- Carries the tail motor at the end of a toy helicopter's boom. Datum: the motor's upright axis crossing the boom's axis; mm.
- Boom: carbon tube, 2 outside and 1.2 inside, coming from the front and ending 3 before the datum. Its end is cut 30° aslant in plan, longest on the right, which must set the pod upright.
- Motor: 4 across, 8 long, shaft up, front face 6.6 above the datum. It must be replaceable.
- Propeller: 22 across, its underside 7.3 above the datum.
- Two 0.25 wires run from the motor's lower end into the boom's bore.
- Loads: motor torque 0.06 mN m; a hard landing puts 0.11 N on the motor.
- Every gram here tips the craft back. 200,000 a year.

Weight at the tail counts most, so the pod is a thin nylon cup round the motor, 5.4 mm across with about 0.7 mm of wall. It ends 4.8 mm above the boom's axis, 2.5 mm under the propeller.

The motor is pushed into a 3.95 mm bore and stops on a shelf. The top 2.2 mm open to 4.1 mm for a dab of soft glue that peels off when the motor is changed. Under the shelf a hollow gives the wires room to turn, and a 1 mm groove leads them up to a hole into the boom. A small rib outside covers the groove.

The low rim is what lets the motor be changed. The floor is closed, so nothing can push the can out, and a cup 2 mm taller would hide its face 0.2 mm below the rim, where nothing can grip it. Here 1.8 mm of the can stands out for pliers, and 4 mm of the tight bore still holds it.

A 3.3 mm stub takes the boom in a 2.05 mm bore, about 3 mm deep. Its floor has the boom's slant, so the pod can seat only upright while the glue sets. The mould parts at the boom's height, with a low bead round the line; the core forms the motor's bore and one slide the boom's.

The model, in build123d:

```python
"""Tail pod. The datum lies at x = 107, y = 0, z = 30.2; the front is toward -x, the right toward +y, up is +z."""

import math
from build123d import *

UP = (Align.CENTER, Align.CENTER, Align.MIN)
DOWN = (Align.CENTER, Align.CENTER, Align.MAX)
PRESS = 0.05  # a moulded bore is this much under what is pressed into it
GLUE_PLAY, BOOM_PLAY = 0.1, 0.05
LEAD_IN, FINE_LEAD_IN = 0.3, 0.15  # a bore's mouth opens so far a side; the second where the wall is thin
TAIL_MOTOR_D = 4
TAIL_MOTOR_L = 8
TAIL_MOTOR_Z = 36.8
WALL = 1.1
BOOM_Z = 30.2
BOOM_D = 2
BOOM_X = (27.8, 104)
CLIP_D = 3.3
BOOM_MITRE = 30  # the boom's ends are cut aslant; the rear one seats on a like floor, which clocks the pod
TAIL_X, POD_D, POD_Z, POD_STUB_X = 107, 5.4, (24.2, 35), 100.8  # the rim leaves 1.8 of the motor's can out for pliers
POD_BEAD = (0.15, 0.5)


def rod(start, end, d):
    start, end = Vector(start), Vector(end)
    return Solid.make_cylinder(d / 2, (end - start).length, Plane(start, z_dir=end - start))


def lead_in(mouth, inward, d, side=LEAD_IN):
    """The chamfer at the mouth of a bore of that diameter."""
    return Solid.make_cone(d / 2 + side, d / 2, LEAD_IN, Plane(mouth, z_dir=inward))


def polygon(points):
    with BuildSketch() as sketch:
        with BuildLine():
            Polyline(*points, close=True)
        make_face()
    face = sketch.sketch.face()
    return face if face.normal_at().Z > 0 else -face


def mitred(d):
    """A rod along the boom with the boom's slanted ends, which are longest on the right."""
    slant = d * math.tan(math.radians(BOOM_MITRE))
    with BuildPart() as bar:
        add(rod((BOOM_X[0] - d, 0, BOOM_Z), (BOOM_X[1] + d, 0, BOOM_Z), d))
        extrude(polygon([(BOOM_X[0] + slant, -d), (BOOM_X[1] - slant, -d), (BOOM_X[1] + slant, d), (BOOM_X[0] - slant, d)]), 2 * BOOM_Z, mode=Mode.INTERSECT)
    return bar.part


def boom_seat(*mouths):
    """The boom's room in a piece that is glued on it; mouths: the x of each lead-in, and the way in."""
    with BuildPart() as seat:
        add(mitred(BOOM_D + BOOM_PLAY))
        add([lead_in((x, 0, BOOM_Z), (way, 0, 0), BOOM_D + BOOM_PLAY, FINE_LEAD_IN) for x, way in mouths])
    return seat.part


r, seat = POD_D / 2, TAIL_MOTOR_Z - TAIL_MOTOR_L
with BuildPart() as pod:
    with BuildSketch(Plane.XZ):
        Polygon((TAIL_X, POD_Z[0]), (TAIL_X + r - 0.3, POD_Z[0]), (TAIL_X + r - 0.06, POD_Z[0] + 0.25), (TAIL_X + r, BOOM_Z), (TAIL_X + r - 0.07, POD_Z[1]), (TAIL_X, POD_Z[1]), align=None)
    revolve(axis=Axis((TAIL_X, 0, 0), (0, 0, 1)))
    with Locations((TAIL_X, 0, BOOM_Z)):
        Cylinder(r + POD_BEAD[0], POD_BEAD[1])
    for end in (POD_Z[0] + 1, POD_Z[1]):  # the rib over the wires' groove
        with BuildSketch(Plane.XY.offset(BOOM_Z)):
            with Locations((TAIL_X - r + 0.4, 0)):
                Rectangle(1.4, 2.2)
        extrude(amount=end - BOOM_Z, taper=0.6)
    add(rod((POD_STUB_X, 0, BOOM_Z), (TAIL_X - 1, 0, BOOM_Z), CLIP_D))
    with Locations((TAIL_X, 0, seat)):
        Cylinder((TAIL_MOTOR_D - PRESS) / 2, 10, align=UP, mode=Mode.SUBTRACT)
        with Locations((0, 0, TAIL_MOTOR_L - 4)):  # the glue's mouth
            Cylinder((TAIL_MOTOR_D + GLUE_PLAY) / 2, 4, align=UP, mode=Mode.SUBTRACT)
        Cone(TAIL_MOTOR_D / 2 - 0.4, TAIL_MOTOR_D / 2 - 0.3, seat - POD_Z[0] - WALL, align=DOWN, mode=Mode.SUBTRACT)
        with Locations((-TAIL_MOTOR_D / 2 + 0.3, 0, -2.2)):
            Box(1.5, 1, 12, align=UP, mode=Mode.SUBTRACT)  # groove for the wires
    add(boom_seat((POD_STUB_X, 1)), mode=Mode.SUBTRACT)
    add(rod((POD_STUB_X, 0, BOOM_Z), (TAIL_X - 2.2, 0, BOOM_Z), 1), mode=Mode.SUBTRACT)

result = pod.part
```
